Full reels come off our tape packager many times a day, and the operator must be able to release them without tools. This part holds the reel on its shaft from the front.

The shaft is a plain 12.7 mm round. A driven flange stands behind the reel and turns it by a pin. The reel has a 13 mm bore, is anything from 12.4 to 76.4 mm wide, and weighs up to 2.5 kg full. Its weight rests on the shaft. The part only has to keep the reel against the flange when somebody knocks it, which we take as 30 N along the shaft.

Locking is by a bought clamping lever with an M6 x 29 stud, a body 14 mm in diameter and a 42 mm arm that can be lifted and set at any angle. The stud's tip presses on the shaft, and the lever must not touch the reel. One per machine, 200 a year, used indoors.

The widths differ by 64 mm, so the part is a plain sliding collar that can be locked anywhere on the shaft. Its 12.8 mm bore has 0.1 mm of play on the shaft and slides by hand.

To resist 30 N at a friction of 0.15 under its tip alone, the stud must press with 30 / 0.15 = 200 N. On an M6 thread that takes about 0.24 N m, a light pull on the lever.

The collar is 50 mm in diameter and 20 mm long. This gives the stud more than 18 mm of thread in aluminium, which is opened and closed at every reel, and leaves about 10 mm of stud outside. The thread's axis is 11 mm from the face that touches the reel, so the 14 mm lever body clears the reel by 4 mm. The arm would hit the reel in a full turn, so it is lifted and reset on the side away from it.

It is turned from 6061 bar and anodised black. The outer edges have 1 mm chamfers for the hand.

The model, in CadQuery:

```python
"""Take-up collar."""

import cadquery as cq

ARBOR_D = 12.7

collar = (
    cq.Workplane("XY")
    .circle(50 / 2)
    .circle((ARBOR_D + 0.1) / 2)
    .extrude(20)
)
collar = collar.faces("|Z").edges(cq.selectors.RadiusNthSelector(1)).chamfer(1)
collar = collar.faces("|Z").edges(cq.selectors.RadiusNthSelector(0)).chamfer(0.5)

tap = cq.Workplane("YZ", origin=(-25, 0, 11)).circle(6 / 2).extrude(22)

result = collar.cut(tap)
```
